A float switch stops a chiller before its tank runs dry. The switch screws in from below, through the tank's insulation, and this part holds it.

- Tank floor: stainless 304, 1.21 mm thick, with a 26.2 mm hole. The part ends flush with the floor's upper face, with a tight joint.
- Under the floor are 18 mm of rigid foam. The switch must seal level with the foam's underside, where a 46 mm opening in the deck gives access.
- Switch: thread M20 × 1.5, 14 mm long, with a 26 mm flange. Its float, 17 mm across, goes in together with it.
- Seal: flat silicone gasket, 20 × 26 mm, 1.5 mm thick, squeezed to 1.2 mm.
- Liquid: water with up to 50% glycol, up to 98 mm deep above the floor, −20 to 25 °C.
- The switch must be replaceable.
- 1,500 a year.

The switch must seal level with the foam's underside, while the tank floor lies above the foam. A threaded sleeve 19.2 mm long bridges the two: 1.2 mm of floor and 18 mm of foam.

It is open from end to end, because the float passes through it with the switch. An M20 × 1.5 thread leaves a bore of about 18.4 mm, so the 17 mm float clears it by 0.7 mm a side. The thread runs the whole length, and the switch engages 12.8 mm of it.

The outside is 26 mm, which fits the floor's hole with 0.1 mm all round for welding and leaves 3 mm of wall outside the thread. The lower end is a flat face 2.7 mm wide for the gasket. The liquid pushes on the switch with only 0.0012 × π / 4 × 20² = 0.4 N, so the thread has little to do but squeeze the gasket.

Turning makes thread and face in one clamping, and so square to each other. Stainless 304 suits the 304 floor and the glycol.

The model, in OpenSCAD:

```openscad
// Float boss. M20 x 1.5, drawn upside down, with its sealing face on top at z = 0.

$fn = 96;

SHEET = 1.21;
FOAM = 18;
BOSS_D = 26;
BOSS_L = FOAM + SHEET;
BOSS_THREAD = 20;

// A solid of revolution from [diameter, z] corners.
module turned(profile) {
    rotate_extrude()
        polygon([for (p = profile) [p[0] / 2, p[1]]]);
}

turned([
    [BOSS_THREAD, 0],
    [BOSS_D - 0.6, 0],
    [BOSS_D, -0.3],
    [BOSS_D, -BOSS_L],
    [BOSS_THREAD, -BOSS_L]
]);
```
